A belt idler frame hangs from two conveyor stringers, and this part joins each of its hangers to the flat underside of a stringer, which has a row of four M12 holes at 60 mm pitch along the belt and may stand a few millimetres out of place across it. Measured from the middle of that row, two steel channel legs, 101.6 x 50.8 x 5 mm, end squarely against the part from below, reaching from 23.4 to 125 mm outboard, with their webs' facing sides 86 mm either way along the belt and their flanges pointing apart. Each hanger brings up to 1.7 kN downwards and 560 N m of tilt about the belt's direction, outdoors in wet grit, within 320 mm along the belt; 400 are needed a year.

The part has to pass a hanger's load sideways from two legs to a bolt row beside them. A flat plate does that, laser-cut from 9.53 mm S235, which welds readily to the legs, and then painted.

- **Outline:** 160 x 278 mm. It runs 5 mm past the legs' outboard flanges, which leaves a ledge for the weld, and stays inside the 320 mm limit.
- **Slots:** four, 14 x 24 mm, at 60 mm pitch. Their length lies across the belt, so an M12 bolt can shift 6 mm either way to suit a stringer that is out of place. At 14 mm they are wider than the plate is thick, which suits the laser.
- **Spanner room:** with the bolt mid-slot, a 24 mm washer clears the legs by 11 mm.
- **Thickness:** the slots leave 222 mm of width. If all 560 N m bent the plate there, the stress would be 560,000 / (222 x 9.53² / 6) = 167 N/mm², below the 235 yield.

CAD program (FreeCAD, mm):

```python
"""Top plate.

The origin is the middle of the underside, where the legs end. X points outboard,
Y along the belt and Z up to the stringer; the middle of the bolt row is at X = -50.
"""

import FreeCAD as App
import Part
from FreeCAD import Vector

SPAN = 1890  # over the legs
TOP_W, TOP_L, TOP_LIP, PLATE_T, PLATE_R = 160, 278, 5, 9.53, 2
MOUNT_CENTRES, MOUNT_PITCH, MOUNT_N = 1640, 60, 4  # belt width + 240
MOUNT_W, MOUNT_L = 14, 24  # slots for M12
TOP_X = SPAN / 2 + TOP_LIP - TOP_W / 2
MOUNT_X = MOUNT_CENTRES / 2 - TOP_X

plate = Part.makeBox(TOP_W, TOP_L, PLATE_T, Vector(-TOP_W / 2, -TOP_L / 2, 0))
corners = [e for e in plate.Edges if e.BoundBox.ZLength > PLATE_T / 2]
plate = plate.makeFillet(PLATE_R, corners)

r = MOUNT_W / 2
c = MOUNT_L / 2 - r  # centre of the slot's end arcs
outline = Part.Wire([
    Part.LineSegment(Vector(-c, -r, 0), Vector(c, -r, 0)).toShape(),
    Part.Arc(Vector(c, -r, 0), Vector(c + r, 0, 0), Vector(c, r, 0)).toShape(),
    Part.LineSegment(Vector(c, r, 0), Vector(-c, r, 0)).toShape(),
    Part.Arc(Vector(-c, r, 0), Vector(-c - r, 0, 0), Vector(-c, -r, 0)).toShape(),
])
slot = Part.Face(outline).extrude(Vector(0, 0, PLATE_T))

for i in range(MOUNT_N):
    y = (i - (MOUNT_N - 1) / 2) * MOUNT_PITCH
    plate = plate.cut(slot.translated(Vector(MOUNT_X, y, 0)))

result = plate
Part.show(result)
```
